A strapping machine's carriage climbs on rollers inside two columns, and each column needs a rail for them, so forty a year. The rail lies against the inside of a flat steel web 4.76 mm thick, whose outer face stays within reach. Main rollers, 47 mm across, press its front and back faces with up to 1.5 kN; their 24 mm treads lie between 17 and 41 mm from the web. A side roller runs on the face away from the web and, if a lift chain goes slack, pushes on it with 9 kN. Roller centres travel from 470 to 3,570 mm above the floor, buffers included, in air that carries glass dust.

Three faces of one bar have to guide, so I take bright square bar in C45, which is harder under rollers than mild steel and arrives straight and to size. It is only sawn, drilled, tapped and oiled.

At 38.1 mm square it stands far enough off the web to carry about 21 of the main rollers' 24 mm. The length is 3,150 mm, from 450 to 3,600 above the floor, so the rollers stay on it at both ends.

Ten M10 threads, 340 mm apart, take screws from outside the web. With a roller midway between two of them, the moment is at most 1,500 N x 340 / 4 = 128 N m. On a modulus of 9,200 mm³ that is 14 MPa. The 9 kN press the bar against the web, not on its screws.

The threads are blind, 19 mm deep, with some 12 mm of steel left beyond the drill's point. The side roller's face therefore has no holes.

CAD program (FreeCAD, mm):

```python
"""Guide rail. It lies against the web at x = 0, and z = 0 is its lower end, 450 above the floor."""

import math
import FreeCAD as App
import Part
from FreeCAD import Vector

X = Vector(1, 0, 0)
PITCH = {4: 0.7, 5: 0.8, 6: 1, 8: 1.25, 10: 1.5, 12: 1.75, 14: 2, 16: 2, 20: 2.5}
RAIL = 38.1
RAIL_Z = 450
RAIL_L = 3150
RAIL_SCREWS = [RAIL_Z + 45 + 340 * k for k in range(10)]


def drilled(shape, d, points, way, depth):
    return shape.cut([Part.makeCylinder(d / 2, depth, p, way) for p in points])


def tap_drill(m, depth, pitch=None):
    """Diameter and full depth of the hole that is drilled for a blind thread."""
    pitch = pitch or PITCH[m]
    return round(m - pitch + 0.01, 1), depth + 3 * pitch


def drill_point(d):
    return d / 2 / math.tan(math.radians(59))


def tapped(shape, m, points, way, depth, pitch=None):
    """Blind threads, each over its tap drill's hole and point."""
    core, deep = tap_drill(m, depth, pitch)
    shape = drilled(shape, m, points, way, depth)
    shape = drilled(shape, core, points, way, deep)
    return shape.cut([Part.makeCone(core / 2, 0, drill_point(core), p + way * deep, way) for p in points])


rail = Part.makeBox(RAIL, RAIL, RAIL_L, Vector(0, -RAIL / 2, 0))
rail = tapped(rail, 10, [Vector(0, 0, z - RAIL_Z) for z in RAIL_SCREWS], X, 19)

result = rail
Part.show(result)
```
